Staff top up an ice cream machine's mix hopper through an 80 mm hole in its 2 mm thick lid, and this part closes the hole between fillings. Measured from the hole's centre, the lid's nearest edge is 53 mm away and a motor's flange 62 mm; above there is free room for a hand. It must lift off with one wet hand, stay put without any latch, keep drips and dust out of the milk mix and stand daily washing, at 300 a year.

Nothing pushes the cap up, so its own weight and a spigot are enough to keep it in place. The spigot is 79.4 mm across, 0.6 mm less than the hole, so it drops in without aim and doesn't jam when sticky. It reaches 6 mm down, through the 2 mm lid and 4 mm beyond, so a knock sideways can't shift the cap.

A flange of 90 mm laps the hole's edge by 5 mm all round and sheds drips onto the lid. With a radius of 45 mm it stays clear of both the lid's edge and the motor. The knob is 30 mm across and 14 mm high, a good size for wet fingers.

It is all one round solid, so I turn it from a slice of acetal rod. Acetal suits food, takes up little water and has no seams to hold milk. At 300 a year a mould wouldn't pay for such a simple shape.

The model, in build123d:

```python
"""Filler cap."""

from build123d import *

WAY = {"+x": Vector(1, 0, 0), "-x": Vector(-1, 0, 0), "+y": Vector(0, 1, 0), "-y": Vector(0, -1, 0), "+z": Vector(0, 0, 1), "-z": Vector(0, 0, -1)}


def outline(corners, r=0):
    with BuildSketch() as sketch:
        with BuildLine():
            Polyline(*corners, close=True)
        make_face()
        if r:
            fillet(sketch.vertices(), r)
    return sketch.sketch


def turned(axis, profile, mode=Mode.ADD):
    """Revolves a closed profile of (diameter, position) about an axis."""
    across = "y" if axis == "x" else "x"
    plane = Plane((0, 0, 0), x_dir=WAY["+" + across], z_dir=WAY["+" + across].cross(WAY["+" + axis]))
    revolve((plane * outline([(d / 2, s) for d, s in profile])).faces(), Axis((0, 0, 0), WAY["+" + axis]), mode=mode)


def steps(*rows, chamfer=0.5, hole=0):
    """The profile of a shaft from rows of (diameter, from, to), chamfered at both ends, with a hole through it."""
    (d0, start, _), (d1, _, end) = rows[0], rows[-1]
    corners = [corner for d, a, b in rows for corner in ((d, a), (d, b))][1:-1]
    return [(hole, start), (d0 - 2 * chamfer, start), (d0, start + chamfer), *corners, (d1, end - chamfer), (d1 - 2 * chamfer, end), (hole, end)]


FILLER_D = 80

with BuildPart() as cap:  # closes the hole through which the mix is topped up; its flange lies on the lid at z = 0
    turned("z", steps((FILLER_D - 0.6, -6, 0), (FILLER_D + 10, 0, 4), (30, 4, 18)))

result = cap.part
```
